- Carries two charging contacts in the nose of a robotic mower and insulates them from each other.
- Datum: mower's centre plane x = 0, ground z = 0, rear axle y = 0, nose toward -y.
- Cover opening: 120 x 22, corner radius 10, centred at z = 132. That size is taken at y = -372, and it widens 1 degree per side going forward. The cover's face is at y = -383 in the middle and about -378 at the opening's ends.
- Contacts: plates 46 x 15 x 1 at x = ±28, z = 132, front faces at y = -374, each with an M3 stud pointing back.
- Cover bosses for 2.9 mm screws from below: x = ±67, y = -366.5, end faces at z = 138.5.
- Chassis stops behind: x = ±45, 12 wide, up to z = 138.5, with faces between y = -370.1 and -370.3 at the holder's height.
- Worst push from the dock: 133 N over both contacts.
- Outdoors, sun and rain. Yearly need: 10,000.

This is a shallow tray that fills the opening from behind. ASA suits the sun and insulates, and moulding gives the tray, ears and divider in one shot.

The floor is 2.5 mm thick, with its back at y = -370.5. That leaves 0.2 to 0.4 mm to the chassis stops, so a hard push bends the floor only that far before the chassis takes it. The side walls are 1.5 to 1.9 mm thick and end 0.7 mm (top) to 0.9 mm (bottom) under the cover's face, following its curve.

A bar 4 mm wide stands between the contacts. It reaches 6 mm in front of their faces and keeps 3 mm from each plate, so a bridging leaf has to climb over it.

Two ears, about 2.5 mm thick, reach under the cover's bosses. Their screw holes are slots open to the rear, so the mould forms them along its own pull without a slide.

The part in CadQuery (millimetres):

```python
"""Contact holder."""

import math
import cadquery as cq

SMALL_CLEAR = 3.3
BUMPER_PLAN = [(180, -60), (180, -150), (180, -230), (178, -280), (171, -314), (157, -340), (134, -361), (99, -378), (53, -387), (0, -390)]
FOOT_PLAN = [(168, -40), (169, -150), (171, -230), (170, -279), (163, -311), (150, -335), (129, -355), (96, -372), (52, -381), (0, -384)]
BELT_PLAN = [(164, -40), (165, -150), (168, -230), (168, -279), (161, -310), (148, -333), (127, -353), (95, -370), (52, -379), (0, -382)]
BROW_PLAN = [(112, -40), (116, -150), (123, -230), (127, -274), (127, -299), (122, -318), (109, -336), (85, -353), (48, -364), (0, -367)]
FOOT_Z, BELT_Z, BROW_Z = 88, 147, 215
WINDOW_Z, WINDOW_SIZE = 132, (120, 22, 10)
HOLDER_FLOOR_Y, HOLDER_FLOOR, HOLDER_WALL = -373, 2.5, 1.6
HOLDER_EAR, HOLDER_EAR_Z, HOLDER_EAR_T = (67, -366.5), 138.5, 2.5
CONTACT_X = 28
SIDES = (1, -1)


def slope(degrees):
    return math.tan(math.radians(degrees))


def both(points):
    """The points and their mirror images on the -x side."""
    return [(side * x, y) for x, y in points for side in SIDES]


def mirrored(half):
    """A whole outline from its half on the +x side."""
    return half + [(-x, y) for x, y in half[::-1] if x]


def inset_points(points, inset):
    """An open, clockwise row of points moved inward."""
    ways = [(cq.Vector(b) - cq.Vector(a)).normalized() for a, b in zip(points, points[1:])]
    moved = []
    for point, before, after in zip(points, ways[:1] + ways, ways + ways[-1:]):
        way = (before + after).normalized()
        moved.append((point[0] + way.y * inset, point[1] - way.x * inset))
    return moved


def block(size, y0, y1, lean=0, at=(0, 0), inset=0):
    """A rounded rectangle (width, height, radius) at y0, carried to y1 with its sides leaning in."""

    def outline(by):
        return (
            cq.Sketch()
            .rect(size[0] - 2 * by, size[1] - 2 * by)
            .vertices()
            .fillet(max(size[2] - by, 0.3))
            .reset()
        )

    start = outline(inset)
    end = outline(inset + abs(y1 - y0) * slope(lean)).moved(cq.Location((0, 0, y0 - y1)))
    return cq.Workplane("XZ", origin=(at[0], y0, at[1])).placeSketch(start, end).loft(ruled=True)


def nose_wire(half, z, inset, back=110):
    """A smooth U round the nose, closed by straight lines behind."""
    points = [cq.Vector(x, y, z) for x, y in inset_points(mirrored(half), inset)]
    plan = mirrored(BUMPER_PLAN)
    steps = [math.dist(a, b) for a, b in zip(plan, plan[1:])]
    curve = cq.Edge.makeSpline(points, parameters=[sum(steps[:k]) for k in range(len(points))])
    corners = [points[-1], cq.Vector(points[-1].x, back, z), cq.Vector(points[0].x, back, z), points[0]]
    return cq.Wire.assembleEdges([curve, *(cq.Edge.makeLine(a, b) for a, b in zip(corners, corners[1:]))])


def flanks(depth):
    """The wall round the nose: upright to the belt line, chamfered above it."""
    wires = [
        nose_wire(FOOT_PLAN, FOOT_Z, depth),
        nose_wire(BELT_PLAN, BELT_Z - depth / 4, depth),
        nose_wire(BROW_PLAN, BROW_Z, depth * 1.2),
    ]
    return cq.Workplane(obj=cq.Solid.makeLoft(wires, True))


def window(y0, y1, lean, inset=0):
    """The nose window's outline at y0, carried forward to y1."""
    return block(WINDOW_SIZE, y0, y1, lean, (0, WINDOW_Z), inset)


back = HOLDER_FLOOR_Y + HOLDER_FLOOR
holder = (
    window(back, -390, 1, 0.15)
    .cut(window(HOLDER_FLOOR_Y, -391, -1, HOLDER_WALL + 0.45))
    .union(block((4, WINDOW_SIZE[1] - 2, 0.5), back + 1, -380, 1, (0, WINDOW_Z)))  # bar between the contacts
    .intersect(flanks(0.6))
)
for x, y in both([HOLDER_EAR]):  # slotted ears
    ear = block(
        (18, HOLDER_EAR_T + 0.08, 0.5), back - 0.5, y + 3.5, 0.6,
        (x - math.copysign(3, x), HOLDER_EAR_Z - HOLDER_EAR_T / 2),
    )
    slot = block((SMALL_CLEAR, 10, 0.5), y, y + 5, -2, (x, HOLDER_EAR_Z))
    slot_end = cq.Workplane("XY", origin=(x, y, HOLDER_EAR_Z - 5)).circle(SMALL_CLEAR / 2).extrude(10)
    holder = holder.union(ear.cut(slot).cut(slot_end))
holder = holder.cut(
    cq.Workplane("XZ", origin=(0, back + 1, WINDOW_Z))
    .pushPoints([(-CONTACT_X, 0), (CONTACT_X, 0)])
    .circle(SMALL_CLEAR / 2)
    .extrude(5)
)

result = holder
```
